The column of a medical holder arm is closed by a front and a rear shell. This piece fills the seam between them on one side and over the top. Sizes are from the column's axis and the deck below it.

- Gap between the shells: 8 mm. A foam gasket lies on each side of the piece and works at 1 mm. The shells are 2 mm thick.
- The outer edge continues the shells' line: 75 mm from the axis at height 1, 73 at 50, 68 at 105, 63 at 160, 60 from 205 to 237 and 63 at 268. It then rounds over the top at 341 and ends on the other side at height 328.5. There the shells' face is flat, 42 mm from the axis, and the upper arm swings 2 mm outside it.
- Inside the piece's foot is the rim of a turntable, 68 mm from the axis, at heights 2 to 10. It turns with the piece.
- Fixing: M3 screws from inside, at heights 43 and 167, through a plate whose outer face is 44 mm from the axis.
- Load: gasket pressure and knocks. It is visible and wiped with disinfectant.
- 60 pieces a year.

The gap less two gaskets at 1 mm leaves 6 mm, so the rib is 6 mm sheet. It lies in one plane, and a laser cuts the whole curved outline without bending. I use 5052, anodised black against the disinfectant.

The band is 6.5 mm deep. Its outer edge follows the shells' line, and the rest gives the foam a wider land than the shells' 2 mm edges would. At the foot, though, the full depth would clear the turntable's rim by only 0.1 mm, which the laser's tolerance can use up. So up to height 12 the inner edge is cut back to 68.6 mm from the axis, and clears the rim by 0.6 mm.

Three lugs, each 14 mm tall, reach inward to the plate at 44 mm. Two are at the brief's heights, and the third is at 267. They are tapped M3 from their ends, 10 mm deep, in a jig. In 6 mm sheet that leaves 1.5 mm on each side of the thread, enough for the gasket pressure and for knocks: the pushes of 50 N below stress the top lug there to less than 40 MPa. With the screws coming from inside, no head shows on the seam.

The third lug is there for knocks. With only two, the band would stand free above height 174. A push of 50 N at height 320 would bend it inward by about 5 mm, at about 170 MPa, and 5052-H32 may yield at 160. With the third lug the same push moves it by about 0.2 mm, at 54 MPa. I ask the plate's designer for a third M3 clearance hole to match, 3.4 mm wide and countersunk from inside, at height 267. The plate reaches that high.

The end past the top has no lug. Pressed down with 50 N it gives by about 4 mm, at about 120 MPa, and springs back. That pulls the top screw with about 700 N, less than half of what an M3 bears.

CAD program (FreeCAD, mm):

```python
"""Far rib.

In the finished piece X runs up the column from 235 below the deck, so heights here are 235 more than in the brief.
Y runs from the column's axis toward the plate that the lugs reach, here called the far cheek. Z runs through the sheet.
"""

import math
import FreeCAD as App
import Part
from FreeCAD import Vector

SHOULDER_Z = 519
COLUMN_ROWS = [(236, -75, 75, -75, 75, (2, 2), 0), (285, -71, 73, -73, 73, (2.1, 2.05), 0), (340, -65, 67, -67, 68, (2.3, 2.3), -3),
               (395, -61, 60, -59, 63, (2.6, 3), -7), (440, -59, 56, -55, 60, (2.9, 3.6), -10), (472, -58, 56, -53, 60, (3.1, 4), -12),
               (488, -58, 66, -52, 62, (3.3, 4.5), -12), (503, -58, 73, -51, 63, (3.5, 5), -12), (515, -58, 75, -51, 63, (3.5, 5), -12)]
HEAD_R = 57
COLUMN_FACE = -42
RIB_DEPTH = 6.5
RIB_T = 6
RIB_ENDS = (SHOULDER_Z - 37.5, SHOULDER_Z + 44.5)
FAR_CHEEK = (36, 44)
RIB_LUGS = (278, 402, 502)                           # the highest holds the band's top against knocks
RIM_RELIEF = (247, 68.6)                             # up to this height the inner edge is cut back this far from the axis, clear of the turntable's rim
PITCH = {2.5: 0.45, 3: 0.5, 4: 0.7, 5: 0.8, 6: 1, 8: 1.25, 10: 1.5}


def drill(part, d, places, depth):
    """Cuts tapped holes along Y into the part. Threads stand at their major diameter."""
    for place in places:
        part = part.cut(Part.makeCylinder(d / 2, depth, place, Vector(0, 1, 0)))
        part = part.cut(Part.makeCylinder((d - PITCH[d]) / 2, depth + 2 * PITCH[d], place, Vector(0, 1, 0)))
    return part


def window(x0, x1, y0, y1):
    corners = [(x0, y0), (x1, y0), (x1, y1), (x0, y1), (x0, y0)]
    return Part.Face(Part.makePolygon([Vector(x, y, 0) for x, y in corners]))


def smooth_curve(points, pull):
    """A cubic curve through the points at even parameters; pull leads from each end point to the pole next to it."""
    poles = [points[0], points[0] + pull, *points[1:-1], points[-1] + pull, points[-1]]
    last = len(points) - 1
    for _ in range(40):                              # the inner poles settle until the curve meets every point
        for i in range(1, last):
            before = 1 / 4 if i == 1 else 1 / 6
            after = 1 / 4 if i == last - 1 else 1 / 6
            poles[i + 1] = (points[i] - poles[i] * before - poles[i + 2] * after) * (1 / (1 - before - after))
    curve = Part.BSplineCurve()
    curve.buildFromPolesMultsKnots(poles, [4] + [1] * (last - 1) + [4], [float(k) for k in range(last + 1)], False, 3)
    return curve


def skin_section(x, y0, y1, z0, z1, n, mid):
    """The outline across X at x, y0 to y1 wide at height mid and z0 to z1 high; n says how full it is above and below."""
    y, half, edges = (y0 + y1) / 2, (y1 - y0) / 2, []
    for high, power in zip((z1 - mid, z0 - mid), n):
        turns = [k * math.pi / 400 for k in range(401)]
        rise = [abs(math.sin(t)) ** (2 / power) if 0 < k < 400 else 0 for k, t in enumerate(turns)]
        fine = [Vector(x, y + half * math.copysign(abs(math.cos(t)) ** (2 / power), math.cos(t)), mid + high * r) for t, r in zip(turns, rise)]
        run = [0]
        for a, b in zip(fine, fine[1:]):
            run.append(run[-1] + (b - a).Length)
        points = [fine[0]]
        for k in range(1, 12):
            s = run[-1] * k / 12
            i = max(j for j in range(400) if run[j] <= s)
            points.append(fine[i] + (fine[i + 1] - fine[i]) * ((s - run[i]) / (run[i + 1] - run[i])))
        points.append(fine[-1])
        curve = smooth_curve(points, Vector(0, 0, math.copysign(run[-1] / 36, high)))
        if high < 0:
            curve.reverse()
        edges.append(curve.toShape())
    return Part.Wire(edges)


def rounded(row, depth):
    """Rows that close an end as a barrel about Z."""
    x, y0, y1, z0, z1, n, mid = row
    y, rows = (y0 + y1) / 2, []
    for f in (0.12, 0.2, 0.3, 0.4, 0.5, 0.6, 0.7, 0.8, 0.87, 0.93, 0.97, 0.99, 1):
        fz = 1 - (1 - f) ** 3 * 0.9
        rows.append((x + depth * (1 - math.sqrt(1 - f * f)), y + (y0 - y) * f, y + (y1 - y) * f, mid + (z0 - mid) * fz, mid + (z1 - mid) * fz, n, mid))
    return rows


def even(rows, count=40):
    """Rows at even steps, on curves that pass through the given ones and never overshoot them."""
    flat = [(*r[:5], *r[5], r[6]) for r in rows]
    gaps = [math.hypot(b[0] - a[0], max(abs(v - u) for u, v in zip(a[1:5], b[1:5]))) for a, b in zip(flat, flat[1:])]
    rates = [[(v - u) / h for u, v in zip(a, b)] for a, b, h in zip(flat, flat[1:], gaps)]
    slopes = [rates[0], *([2 * p * q / (p + q) if p * q > 0 else 0 for p, q in zip(a, b)] for a, b in zip(rates, rates[1:])), rates[-1]]
    out = []
    for i in range(count):
        s, k = i * sum(gaps) / (count - 1), 0
        while k < len(gaps) - 1 and s > gaps[k]:
            s, k = s - gaps[k], k + 1
        t, h = s / gaps[k], gaps[k]
        r = [(1 + 2 * t) * (1 - t) ** 2 * a + t * (1 - t) ** 2 * h * p + t * t * (3 - 2 * t) * b + t * t * (t - 1) * h * q
             for a, b, p, q in zip(flat[k], flat[k + 1], slopes[k], slopes[k + 1])]
        out.append((*r[:5], (r[5], r[6]), r[7]))
    return out


def skin(rows, wall, end):
    """A smooth solid along X through rows, or with wall the room inside it. end: the radius of the round end."""
    if wall:
        def slope(k, i):
            a, b = rows[max(k - 1, 0)], rows[min(k + 1, len(rows) - 1)]
            return (b[i] - a[i]) / (b[0] - a[0])
        moved = [(r[0], *(r[i] + wall * math.hypot(1, slope(k, i)) * (1 if i % 2 else -1) for i in range(1, 5)), *r[5:]) for k, r in enumerate(rows)]
    else:
        moved = rows
    first = (moved[0][0] - bool(wall), *moved[0][1:])
    last = (moved[-1][0] - wall, *moved[-1][1:])
    closed = [first, *moved[1:-1], *rounded(last, wall - end)[::-1]]
    return Part.makeLoft([skin_section(*r) for r in even(closed)], True, False, False, 8)


def column_outline(wall=0):
    """The column's middle section, laid in XY."""
    column = skin([*COLUMN_ROWS, (SHOULDER_Z + HEAD_R, *COLUMN_ROWS[-1][1:])], wall, HEAD_R)
    column = column.rotated(Vector(0, 0, 0), Vector(1, 0, 0), -90)
    # the side is stepped in where the upper arm swings
    return window(0, 600, COLUMN_FACE + wall, 90).common(column).Faces[0]


def far_seam(face):
    """A band round the column's middle section, with lugs that reach that face of a cheek."""
    inner = column_outline(RIB_DEPTH)
    for z in RIB_LUGS:
        inner = inner.cut(window(z - 7, z + 7, face, 90))
    band = column_outline().cut(inner)
    return band.cut(window(0, RIB_ENDS[1], -90, 0))


profile = far_seam(FAR_CHEEK[1])
profile = profile.cut(window(0, RIM_RELIEF[0], 0, RIM_RELIEF[1]))
rib = profile.Faces[0].translated(Vector(0, 0, -RIB_T / 2)).extrude(Vector(0, 0, RIB_T))
rib = drill(rib, 3, [Vector(z, FAR_CHEEK[1], 0) for z in RIB_LUGS], 10)

result = rib
Part.show(result)
```
